We need a seat for the ball rails on a robot's welded steel beam. Six pieces lie end to end under each rail, every one covering 560 mm.

Take the rail's centreline on its seat as datum: x along the rail from the piece's middle, y across, z up. The beam's top is at z −5. The rail is 28 mm wide, so its locating edge is at y −14. It is held by M8 screws every 80 mm, from x −240 to 240, which pass on into the beam. The guide blocks overhang the rail and pass 6 mm above the seat.

One block presses down with up to 9.2 kN and pushes the rail sideways with up to 2.9 kN. After welding the beam is straightened only to within 0.5 mm, yet the rail must end up straight. That makes 2,400 a year.

The rail needs a flat seat and a straight edge to lie against, so the strip is an L: a base 40 mm wide and 5 thick, with a shoulder 6 wide on one side. It is S235 flat bar, because it must weld to the beam.

The shoulder stands 4 mm above the seat. That backs up the rail and still leaves 2 mm under the passing blocks. A relief 3.5 wide and 0.5 deep at its root lets the grinding wheel run out and keeps the rail's corner from riding up.

The L is milled with 0.5 mm left on seat and shoulder. Once the strips are welded on and the beam is straightened, a whole row is ground in one run, which takes out the remaining error. Seven M8 threads are then cut through strip and beam together. The base reaches 6 mm past the rail on the open side.

The part in CadQuery (millimetres):

```python
"""Rail strip."""

import cadquery as cq

GUIDES = {30: dict(w=28, pitch=80)}  # ISO 12090 profile rails
STRIP_W = 40
SEAT_H = 5
SHOULDER_H = 4
STRIP_L = 560
RELIEF = (3.5, 0.5)  # the groove between a ground seat and its shoulder

guide = GUIDES[30]
count = int((STRIP_L - 16) // guide["pitch"]) + 1
shoulder = -guide["w"] / 2

strip = (
    cq.Workplane("YZ")
    .polyline([
        (-STRIP_W / 2, -SEAT_H),
        (STRIP_W / 2, -SEAT_H),
        (STRIP_W / 2, 0),
        (shoulder + RELIEF[0], 0),
        (shoulder + RELIEF[0], -RELIEF[1]),
        (shoulder, -RELIEF[1]),
        (shoulder, SHOULDER_H),
        (-STRIP_W / 2, SHOULDER_H),
    ])
    .close()
    .extrude(STRIP_L / 2, both=True)
)

holes = (
    cq.Workplane("XY")
    .rarray(guide["pitch"], 1, count, 1)
    .circle(8 / 2)
    .extrude(-SEAT_H)
)

result = strip.cut(holes)
```
